The video computer on a drone needs a cover that drops over it from above. Datum: the top of the floor it stands on, under the computer's centre; −y is forward.

- The computer is 116 × 104 mm. Its 80 mm fan, centred, ends 24 mm above the floor, draws air from above and has a 30 mm hub.
- Side walls of the bay have their inner faces at x = ±70. Threaded blocks stand from x = ±61 to ±68. M3 screws pass wall and cover into them at y = ±38, 4 mm up.
- A 12 mm round socket faces forward at x = −57, 13 mm up, and reaches y = −68.
- A network lead leaves to the left at y = 0, 8 mm up.
- Screw heads on the floor begin at y = −66.5. The floor ends at y = 66, and a battery tray lies 51 mm up.
- Dusty sites, −10 to 40 °C; handling loads only. 150 a year.

The cover must drop straight down over a socket and a lead, so both openings run out through its lower edge. The front slot is 12.6 mm wide for the 12 mm socket; the left one is 14 mm wide and 13 mm high.

It is a five-sided box in PA12, printed from powder, because a mould would not pay at 150 a year. Walls are 2 mm, but 1.5 mm at the two sides. At 139.5 mm wide it nearly fills the space between the bay's walls, and its own walls lie between them and the threaded blocks. The same screws therefore hold it, through 3.4 mm holes. The space is 140 mm wide and the blocks span 136 mm, while a powder print of this size varies by about ±0.4 mm. With 2 mm side walls the cover would have no play, and many would jam. At 139.5 mm outside and 136.5 mm inside, even the worst print keeps 0.1 mm at both. The screws close the 0.5 mm left on each side by drawing the bay's walls in.

At 27 mm high it clears the fan by 1 mm and leaves 24 mm under the battery tray for air to enter.

The roof has three ring slots, each 6 mm wide, crossed by 8 mm spokes, and four corner openings. The solid disc in the middle, 26 mm across, lies over the fan's hub, where no air passes.

CAD program (FreeCAD, mm):

```python
"""Computer hood."""

import FreeCAD as App
import Part
from FreeCAD import Vector

PLATE = 2
WALL = 2  # printed covers
CLEAR = {2: 2.4, 2.5: 2.8, 3: 3.4}  # clearance holes by thread
HANGER = (7, 27, 8)
BAY_X = 70
BASE_Z = 234
BASE_TOP = BASE_Z + PLATE
LOW_HANGER_Y = 38
HOOD_HALF, HOOD_H, HOOD_CORNER = 62, 27, 10
HOOD_PLAY = 0.25  # off both faces of each side wall, for the print's spread
GRILLE_R, GRILLE_SLOT, GRILLE_SPOKE = (16, 31, 46), 6, 8
M12_AT = (-57, 249)  # x, z
ETHERNET_Z = 244
X = Vector(1, 0, 0)
Z = Vector(0, 0, 1)
SIDES = (-1, 1)


def block(xs, ys, zs):
    """A pad or pocket between limits; one number is a half width."""
    spans = [sorted(s) if isinstance(s, tuple) else (-s, s) for s in (xs, ys, zs)]
    return Part.makeBox(*(hi - lo for lo, hi in spans), Vector(*(lo for lo, hi in spans)))


def round_upright(shape, radius):
    """Round the upright edges of a prism."""
    edges = [e for e in shape.Edges if abs(e.tangentAt(e.FirstParameter).z) > 0.99]
    return shape.makeFillet(radius, edges)


hood = round_upright(block(BAY_X - HOOD_PLAY, HOOD_HALF, (0, HOOD_H)), HOOD_CORNER)
hood = hood.makeFillet(1.5, [e for e in hood.Edges if abs(e.CenterOfMass.z - HOOD_H) < 1e-4])
hood = hood.cut(
    round_upright(
        block(BAY_X - WALL + HOOD_PLAY, HOOD_HALF - WALL, (0, HOOD_H - WALL)),
        HOOD_CORNER - WALL,
    )
)

top = (HOOD_H - WALL, HOOD_H)
spokes = block(BAY_X, GRILLE_SPOKE / 2, top).fuse(block(GRILLE_SPOKE / 2, BAY_X, top))
grille = []
for r in reversed(GRILLE_R):
    ring = Part.makeCylinder(r + GRILLE_SLOT / 2, WALL, Vector(0, 0, top[0]))
    ring = ring.cut(Part.makeCylinder(r - GRILLE_SLOT / 2, WALL, Vector(0, 0, top[0])))
    grille.append(ring.cut(spokes))
corners = [Vector(x, y, top[0]) for x, y in ((52, 52), (30, 52), (52, 30))]
vent = Part.Face(Part.makePolygon(corners + corners[:1])).extrude(Vector(0, 0, WALL))
vent = round_upright(vent, 1)
for angle in (0, 90, 180, 270):
    grille.append(vent.rotated(Vector(0, 0, 0), Z, angle))
hood = hood.cut(grille)

# the hood drops over the computer's sockets
x, z = M12_AT
z -= BASE_TOP
r = 12.6 / 2
a, b = Vector(x - r, 0, 0), Vector(x + r, 0, 0)
c, d = Vector(x + r, 0, z), Vector(x - r, 0, z)
socket = Part.Wire([
    Part.LineSegment(a, b).toShape(),
    Part.LineSegment(b, c).toShape(),
    Part.Arc(c, Vector(x, 0, z + r), d).toShape(),
    Part.LineSegment(d, a).toShape(),
])
hood = hood.cut(Part.Face(socket).extrude(Vector(0, -HOOD_HALF, 0)))
hood = hood.cut(block((-BAY_X, 0), 7, (0, ETHERNET_Z + 5 - BASE_TOP)))
for s in SIDES:
    at = Vector(-BAY_X, s * LOW_HANGER_Y, HANGER[2] / 2)
    hood = hood.cut(Part.makeCylinder(CLEAR[3] / 2, 2 * BAY_X, at, X))

result = hood.removeSplitter()
Part.show(result)
```
